A shield-shaped crest sits on the forehead of a toy robot and is split on the head's centre plane; this is its left half, 200,000 a year, in a colour of its own. From a cross axis on which one 2.3 mm screw comes in from the right half, the forehead at the centre plane is 5.5 mm lower at 2 mm behind the axis and 1.5 mm higher at 12 mm behind, and the battery lid begins 8.7 mm behind; on that axis each half of the head has an eye 1.8 mm thick with a 5.1 mm hole. A heart badge has two 2.2 mm pegs on the centre plane, 8.7 mm below the axis and 0.8 above, the head will have a spigot to fill the crest's open back, and children will tug at it.

One screw has to hold both crest halves to the head. I let a boss do the locating: it is 4.8 mm across at its tip, passes through both eyes and ends 1.8 mm beyond the centre plane, flush with the far eye. A tug on the crest then loads the boss and the eyes rather than the screw alone.

The half is a hollow ABS shell, coloured in the pellet and injection moulded. It is drawn sideways, along the boss. The wall is about 1.5 mm. The whole crest is 43 mm wide and 31 mm high, and bulges forward to a blunt front.

The underside follows the forehead with 0.15 mm clearance. The back ends 0.2 mm short of the battery lid, so the lid comes off without touching it.

Two half-round grooves in the seam form 2.3 mm holes with the other half and take the badge's pegs.

The part in CadQuery (millimetres):

```python
"""Crest left. x runs from the head's centre plane to the robot's left, y to the rear, z up; the screw's axis lies at y = -32, z = 157.2."""

import math
from itertools import accumulate
import cadquery as cq


def turned(x, y, degrees):
    c, s = math.cos(math.radians(degrees)), math.sin(math.radians(degrees))
    return x * c - y * s, x * s + y * c


WALL = 1.5
DRAFT = 1.0  # degrees; the boss takes half of it, the pilot hole 0.6
SLOPE = math.tan(math.radians(DRAFT))
PLAY = 0.2  # between mouldings
SEAM = 0.05  # each half stands this far off its parting plane
PILOT_D = 1.9
BOSS_D = 4.8
FAR = 200  # beyond every piece
FACE_Y = -34.5
HEAD_ROWS = (  # y, half width, bottom, top, fullness
    (FACE_Y, 35, 100.7, 146.5, 2.15), (-33.5, 37, 99.2, 148.5, 2.15), (-30, 38.6, 98.2, 151.7, 2.2), (-20, 40.5, 97.2, 158.7, 2.25),
    (-8, 42, 96.5, 164, 2.3), (6, 42.7, 96.5, 166, 2.35), (20, 41.5, 98.3, 164.3, 2.4), (32, 37.7, 102.7, 158.5, 2.4),
    (41, 31, 108.7, 150.5, 2.35), (47, 20.5, 115, 142, 2.2), (50, 6, 123, 131, 2))
HEAD_MID, HEAD_HALF = (0, 7.75, 131), (42.7, 42.25, 35)
LID_Y = -23.3
SHIELD = ((0, 0), (0.1, 0.025), (0.44, 0.15), (0.8, 0.36), (1, 0.6), (0.88, 0.8), (0.55, 0.935), (0.25, 0.985), (0, 1))
CREST_W, CREST_H, CREST_Z, CREST_BACK = 43, 32, 136.5, LID_Y - PLAY
CREST_ROWS = ((-21, 1.01), (-27, 1), (-32, 0.98), (-35.5, 0.91), (-38, 0.7), (-39.3, 0.42), (-39.9, 0.1))  # y, share of the outline
CREST_SCREW, EYE_T = (-32, 157.2), 1.8  # y, z; the eye on each body half that the screw passes
BROW_H = 18.8
BROW_Z = 144.2
BROW_Y = -42
BROW_PEGS = (148.5, 158)
TRIM_PEG_D = 2.2


def evenly(rows, count):
    """Rows at even steps, on curves that pass through the given rows and never overshoot them."""
    steps = [math.dist(a[:4], b[:4]) for a, b in zip(rows, rows[1:])]
    starts = [0, *accumulate(steps)]
    rates = [[(v - u) / h for u, v in zip(a, b)] for a, b, h in zip(rows, rows[1:], steps)]
    slopes = [rates[0], *([2 * p * q / (p + q) if p * q > 0 else 0 for p, q in zip(a, b)] for a, b in zip(rates, rates[1:])), rates[-1]]
    out = []
    for i in range(count):
        s = starts[-1] * i / (count - 1)
        k = max(j for j in range(len(steps)) if starts[j] <= s)
        t, h = (s - starts[k]) / steps[k], steps[k]
        out.append([(1 + 2 * t) * (1 - t) ** 2 * a + t * (1 - t) ** 2 * h * p + t * t * (3 - 2 * t) * b + t * t * (t - 1) * h * q
                    for a, b, p, q in zip(rows[k], rows[k + 1], slopes[k], slopes[k + 1])])
    return out


def loop(points, y):
    """A smooth closed outline through the (x, z) points, in the plane at y."""
    spots = [cq.Vector(x, y, z) for x, z in points]
    way = (spots[1] - spots[-1]) * (2 / 3) - (spots[2] - spots[-2]) * (1 / 12)
    edge = cq.Edge.makeSpline([*spots, spots[0]], tangents=[way, way], parameters=list(range(len(spots) + 1)), scale=False)
    return cq.Wire.assembleEdges([edge])


def both_sides(one_side, width=2.0, height=1.0, z=0.0):
    """The points of an outline that is the same left and right, starting at its widest place on the -x side."""
    points = [(x * width / 2, z + y * height) for x, y in (*one_side, *((-x, y) for x, y in one_side[-2:0:-1]))]
    first = points.index(min(points))
    return points[first:] + points[:first]


def oval(half_w, bottom, top, fullness):
    """The points of an oval: fullness 2 is an ellipse, more is squarer."""
    ways = [turned(-1, 0, 18 * k) for k in range(20)]
    reach = [(abs(c) ** fullness + abs(s) ** fullness) ** (-1 / fullness) for c, s in ways]
    return [(half_w * c * r, (bottom + top) / 2 + (top - bottom) / 2 * s * r) for (c, s), r in zip(ways, reach)]


def shrunk(points, inset=0.0, share=1.0, about=None):
    """An outline brought in by inset on every side, then scaled to a share of its size."""
    xs, ys = zip(*points)
    w, h = (max(xs) - min(xs)) / 2, (max(ys) - min(ys)) / 2
    cx, cy = min(xs) + w, min(ys) + h
    ax, ay = about or (cx, cy)
    return [(ax + (cx + (x - cx) * (1 - inset / w) - ax) * share, ay + (cy + (y - cy) * (1 - inset / h) - ay) * share) for x, y in points]


def head_form(inset=0.0):
    (_, y_mid, z_mid), (kx, ky, kz) = HEAD_MID, (1 - inset / half for half in HEAD_HALF)
    return cq.Workplane(obj=cq.Solid.makeLoft([
        loop(oval(w * kx, z_mid + (z0 - z_mid) * kz, z_mid + (z1 - z_mid) * kz, n), y_mid + (y - y_mid) * ky)
        for y, w, z0, z1, n in evenly(HEAD_ROWS, 24)]))


def crest_form(inset=0.0):
    outline, rows = both_sides(SHIELD, CREST_W, CREST_H, CREST_Z), evenly([(y, share * CREST_W / 2) for y, share in CREST_ROWS], 12)
    return cq.Workplane(obj=cq.Solid.makeLoft([
        loop(shrunk(outline, inset, 2 * w / CREST_W, (0, BROW_Z + BROW_H / 2)), y + inset) for y, w in rows]))


def crest_shell():
    side = cq.Workplane("XY").box(FAR - SEAM, FAR + CREST_BACK, 2 * FAR, centered=False).translate((SEAM, -FAR, -FAR))
    peg_holes = (
        cq.Workplane("XZ", origin=(0, BROW_Y, 0))
        .pushPoints([(0, z) for z in BROW_PEGS])
        .circle((TRIM_PEG_D + 0.1) / 2)
        .extrude(-5.6)
    )
    return crest_form().intersect(side).cut(crest_form(WALL)).cut(head_form(-0.15)).cut(peg_holes)


tip = (-EYE_T, *CREST_SCREW)

# A boss that is BOSS_D across at its tip, and grows toward its root.
boss_length = 25
boss = cq.Workplane(obj=cq.Solid.makeCone(
    BOSS_D / 2, BOSS_D / 2 + SLOPE / 2 * boss_length, boss_length, cq.Vector(*tip), cq.Vector(1, 0, 0)
)).intersect(crest_form(WALL / 2))

# The hole for a tapping screw, with its lead-in.
depth = 19
pilot = (
    cq.Workplane("XY", origin=tip)
    .polyline([(-0.01, 0), (-0.01, PILOT_D / 2 + 0.35), (0.4, PILOT_D / 2), (depth, PILOT_D / 2 - 0.6 * SLOPE * depth), (depth, 0)])
    .close()
    .revolve(360, (0, 0, 0), (1, 0, 0))
)

result = crest_shell().union(boss).cut(pilot)
```
